- Purpose: keep a circuit-board deck at a fixed height over a printed plastic beam, while one screw clamps the two together.
- Gap between the deck's underside and the beam's seat: 28.4 mm.
- The screw is M5 and passes through 5.5 mm holes in both; the hole in the beam's seat opens to 6.3 mm at the surface.
- The seat lies in a round recess of 15 mm.
- Clamping force about 400 N. The plastic seat should see no more than 15 MPa, so that it doesn't creep.
- Two a year, indoors.

The gap sets the length at 28.4 mm, and the screw sets a 5.5 mm bore. What remains is the outside diameter, which the plastic decides.

At 10 mm, less a 0.3 mm chamfer at the edge, the ring that bears on the seat runs from 6.3 to 9.4 mm, or 38 mm². That gives 400 / 38 = 10.5 MPa, under the limit, and the sleeve still drops into the 15 mm recess with 2.5 mm all round.

I use brass rod of that diameter as it comes. It only needs facing at both ends and drilling through, which is quick for two pieces. A printed sleeve would add a second creeping part to the clamped stack. The upper end of the bore has a small lead-in.

The part in build123d (millimetres):

```python
"""Stay sleeve. Stands round the M5 screw, between the beam's seat and the deck."""

from build123d import *

M5_CLEAR = 5.5
LEAD_IN = 0.4
EYE_TOP = 26
SLEEVE_D = 10
BOARD_T = 1.6
DECK_TOP = 56
DECK_UNDER = DECK_TOP - BOARD_T
SLEEVE_L = DECK_UNDER - EYE_TOP
Z = Vector(0, 0, 1)
CUT = Mode.SUBTRACT
UP = (Align.CENTER, Align.CENTER, Align.MIN)


def boss(at, way, d, length, mode=Mode.ADD, end_d=None):
    """A cylinder, or a cone to end_d, that starts at a point."""
    with Locations(Plane(at, z_dir=way)):
        if end_d is None:
            Cylinder(d / 2, length, align=UP, mode=mode)
        else:
            Cone(d / 2, end_d / 2, length, align=UP, mode=mode)


def hole(at, way, d, depth, mouth=0):
    """A hole into a face, with a 90 degree mouth of that diameter."""
    boss(at, way, d, depth, CUT)
    if mouth:
        boss(at, way, mouth, (mouth - d) / 2, CUT, d)


with BuildPart() as sleeve:
    Cylinder(SLEEVE_D / 2, SLEEVE_L, align=UP)
    chamfer(sleeve.edges().filter_by(GeomType.CIRCLE), 0.3)
    hole((0, 0, SLEEVE_L), -Z, M5_CLEAR, SLEEVE_L, M5_CLEAR + 2 * LEAD_IN)

result = sleeve.part
```
